- Joins the two halves of a reducer's output carrier and is the track for two rollers. Datum: the pin's foot, z = 0.
- Lower half: seat 11 H6, z = 0 to 7.8; it places the pin.
- Upper half: seat 11 H5, z = 30 to 36. It may lie 0.008 mm off line and must not push the pin aside.
- An M6 screw passes through the pin and clamps it with 14 kN; the clamped length is 36 mm.
- Two rollers, bore 11 mm, turn on it between the halves with 0.03 mm of play. They need grease.
- A roller pushes with 1.43 kN at rated torque and 7.2 kN in an emergency stop, centred 5.55 mm from the nearer half. The push is greatest along the circle of pins and falls to nothing away from the unit's axis.
- 18,000 a year.

Three fits lie on one pin, so it is ground in three steps: a foot of 11.025 mm that presses into the lower half, a track of 10.966 mm, and a head of 10.980 mm, loose enough for a seat that lies off line, even with the screw tightened.

The clamping screw shortens the pin by 14 kN x 36 mm / (60 mm² x 206,000 MPa) = 0.04 mm and thickens it by about 0.004 mm. The free length is therefore 36.04 mm, and the track is 0.004 mm thinner than the rollers' play alone would ask.

The head has the same allowance. Clamped, it measures 10.984 mm, which leaves 0.008 mm each way in a seat of 11.000 mm, as much as the seat may lie off line. A head ground to 10.984 mm would swell to 10.988 mm and leave only 0.006 mm, and a seat 0.008 mm off line would push the pin aside by up to 0.002 mm.

The bore is 6.6 mm, for the screw. In a stop, with the ends taken as free to tilt, the bending moment is 7.2 kN x 5.55 mm x 0.75 = 30 N m. On a section modulus of 112 mm³ that is about 270 MPa, or 500 MPa with the clamping: low for hardened 100Cr6.

A shallow flat along the track leads grease under both rollers, on the side away from the unit's axis, where the load falls to nothing.

The part in build123d (millimetres):

```python
"""Carrier pin. The flat leads grease along both rollers. It faces away from the reducer's axis, where they carry no load."""

from math import acos, tan
from build123d import *

EDGE = 0.5                  # usual chamfer
M6_CLEAR = 6.6
DISC_T = 10
SPACER_T = 2
END_PLAY = 0.2              # of discs and spacer together
GEAR_W = 2 * DISC_T + SPACER_T + END_PLAY
PIN_D, PIN_L = 11, 36       # the length as clamped
PIN_POSITION = 0.008        # tolerance zone of the pins' seats, the discs' holes and the eccentrics
PIN_PRESS, PIN_FIT = 0.025, 2 * PIN_POSITION    # tight in the flange, which places the pin; loose in the plate's seat when clamped
PIN_SQUEEZE, PIN_SWELL = 0.04, 0.004            # shortened and thickened by its screw
PIN_PLAY, PIN_FLAT = 0.03, 0.2                  # in the rollers when clamped; depth of the grease flat
PLATE_SEAT = 6              # depth of a pin in the plate
FLANGE_SEAT = PIN_L - GEAR_W - PLATE_SEAT


def trace(corners):
    """Lines and arcs through corners (r, z). "C" and a size chamfers a corner, "R" rounds it, and "arc" reaches it on a curve.
    Gives (r, z, radius) for each end; the radius is 0 on a line and positive where the arc turns left."""
    path = []
    for k, (r, z, *how) in enumerate(corners):
        if not how or how[0] == "arc":
            path.append((r, z, how[1] if how else 0))
            continue
        here = Vector(r, z)
        back, on = ((Vector(*corners[i % len(corners)][:2]) - here).normalized() for i in (k - 1, k + 1))
        rounded = how[0] == "R"
        reach = how[1] / tan(acos(back.dot(on)) / 2) if rounded else how[1]
        a, b = here + back * reach, here + on * reach
        path += [(a.X, a.Y, 0), (b.X, b.Y, (how[1] if on.cross(back).Z > 0 else -how[1]) if rounded else 0)]
    return path


def section(corners):
    """Half the section of a round piece, as a sketch to revolve about z."""
    path = trace(corners)
    with BuildSketch(Plane.XZ) as half:
        with BuildLine():
            for (*a, _), (*b, radius) in zip(path[-1:] + path, path):
                if radius:
                    RadiusArc(tuple(a), tuple(b), -radius)
                else:
                    Line(tuple(a), tuple(b))
        make_face()
    return half.sketch


PIN_FREE_L, PIN_TRACK_END = PIN_L + PIN_SQUEEZE, FLANGE_SEAT + GEAR_W
PIN_FOOT_D, PIN_TRACK_D, PIN_HEAD_D = PIN_D + PIN_PRESS, PIN_D - PIN_PLAY - PIN_SWELL, PIN_D - PIN_FIT - PIN_SWELL
PIN_SECTION = [(M6_CLEAR / 2, 0), (PIN_FOOT_D / 2, 0, "C", EDGE), (PIN_FOOT_D / 2, FLANGE_SEAT - EDGE), (PIN_TRACK_D / 2, FLANGE_SEAT),
               (PIN_TRACK_D / 2, PIN_TRACK_END), (PIN_HEAD_D / 2, PIN_TRACK_END + EDGE), (PIN_HEAD_D / 2, PIN_FREE_L, "C", EDGE), (M6_CLEAR / 2, PIN_FREE_L)]

with BuildPart() as pin:
    revolve(section(PIN_SECTION), Axis.Z)
    with Locations((PIN_D / 2 - PIN_FLAT, 0, FLANGE_SEAT)):
        Box(PIN_D, PIN_D, GEAR_W, align=(Align.MIN, Align.CENTER, Align.MIN), mode=Mode.SUBTRACT)

result = pin.part
```
